In each spray pump of a crop drone, a diaphragm separates the chemical from the crank drive. It is the only moving seal.

Take the crankcase's front face as zero. A piston 16 mm across moves 0.8 mm to each side of that face, 3,000 times a minute. A stub 6 mm across stands on it, and a washer clamps the diaphragm there. The chamber round the piston is 26 mm across. Outside it, the crankcase has a groove from 30.2 to 33.4 mm in diameter, 1.5 deep. The valve plate comes down as a flat ring, 26 to 33 mm across, and stops 1.2 mm above the face.

The liquid is on the valve plate's side, at 3 bar in work and 4.5 bar at most. The piston must move without stretching the diaphragm much. We need 8,000 a year.

A flat sheet across a 5 mm gap would stretch with each stroke. This diaphragm has a ring-shaped roll there instead, which bends. It dips toward the crank, so the liquid's pressure keeps it open and in tension.

The roll is 0.8 mm thick. Its flanks slope at 45°, and each carries half the pressure on the 5 mm gap. At 4.5 bar the tension is about 0.45 MPa x 2.5 mm / (0.8 mm x sin 45°) = 2.0 MPa, which is modest for FKM. That rubber is chosen for the chemicals. A thicker roll would bend harder, 3,000 times a minute.

Where it is clamped the rubber is 1.5 mm thick. The valve plate squeezes it by a fifth, to 1.2 mm. A bead 1.4 mm wide and deep hangs into the crankcase's groove, so the edge can't creep inward under pressure. The 6 mm hole fits the piston's stub.

Bead and roll need a shaped cavity, so the piece is pressed in a shut mould.

CAD program (CadQuery, mm):

```python
"""Diaphragm. A thin roll takes the stroke; the bead lies in the crankcase's groove."""

import math
import cadquery as cq

DIAPHRAGM_D, DIAPHRAGM_T, CHAMBER_D, PISTON_D = 33, 1.5, 26, 16
ROLL_T, BEAD = 0.8, 1.4

r, inner, outer, t = DIAPHRAGM_D / 2, PISTON_D / 2, CHAMBER_D / 2, DIAPHRAGM_T
middle = (inner + outer) / 2
dip = ROLL_T * math.sqrt(2) - 2.3

# Both bends of the roll share one centre
over_r = 1.2
under_r = over_r + ROLL_T
centre = dip + over_r * math.sqrt(2)
over_leg, under_leg = over_r / math.sqrt(2), under_r / math.sqrt(2)

result = (
    cq.Workplane("XZ")
    .moveTo(3, 0)
    .lineTo(inner + 0.2, 0)
    .lineTo(middle - under_leg, centre - under_leg)
    .threePointArc((middle, centre - under_r), (middle + under_leg, centre - under_leg))
    .lineTo(outer - 0.2, 0)
    .lineTo(r - BEAD, 0)
    .lineTo(r - BEAD, -BEAD)
    .lineTo(r, -BEAD)
    .lineTo(r, t)
    .lineTo(middle + t - dip, t)
    .lineTo(middle + over_leg, centre - over_leg)
    .threePointArc((middle, centre - over_r), (middle - over_leg, centre - over_leg))
    .lineTo(middle - t + dip, t)
    .lineTo(3, t)
    .close()
    .revolve(360, (0, 0, 0), (0, 1, 0))
)
```
